We need the short upright pipe that carries the press's gauge. Its foot stands in a round seat, 13.2 across and 8 deep, in a 22 mm square steel block, and is welded there.

At the top a hexagonal union, 24 long, draws pipe and gauge together. The union's lower thread is G1/4 left-hand, 9.5 deep, followed by a 5 mm relief. A copper washer, 5.2 x 9.5 x 1.5, is squeezed between the pipe's end and the gauge's stem, and a 5 mm spigot on the stem passes through it by half a millimetre. From the stem's end the gauge rises another 121, and it must stay under the press's head, 211 above the pipe's foot. Oil reaches 693 bar, 748 at relief. Make it for 1,500 presses a year.

The thread and the seat suit one diameter, so the pipe is a plain 13.157 all along, the outside of G1/4. It is turned from S355 bar, which can be welded, and zinc-plated except for the lowest 20 mm. These are masked in the plating bath, since zinc would give the welder harmful fumes and leave pores in a weld that has to hold 748 bar; they are painted after welding.

The bore is 5.5, to let the 5 mm spigot in. At the thread's root, about 11.4 across, the hoop stress is 69.3 × 1.6 = 111 MPa.

The length is 47: 8 in the seat, 28 in the open and 11 in the union. The open part leaves room for the weld and for a spanner. The gauge's top then comes about 170 above the foot, well under the head.

The top 14 mm is threaded left-hand, 3 more than goes into the union, so the thread's end never jams. The end face is flat for the washer, with a 1 mm chamfer outside that still leaves 11.2 across for its 9.5.

The part in CadQuery (millimetres):

```python
"""Riser."""

import cadquery as cq

G14 = 13.157
GAUGE_PORT_Z = 21
ELBOW = 22
ELBOW_SOCKET = 8
RISER_BORE = 5.5
UNION_Z = 60
RISER_Z = GAUGE_PORT_Z + ELBOW / 2 - ELBOW_SOCKET
RISER_TOP = UNION_Z + 11

top = RISER_TOP - RISER_Z
riser = (
    cq.Workplane("XY")
    .circle(G14 / 2)
    .extrude(top)
    .faces(">Z")
    .chamfer(1)
    .faces(">Z")
    .workplane(origin=(0, 0, top))
    .hole(RISER_BORE)
)

result = riser
```
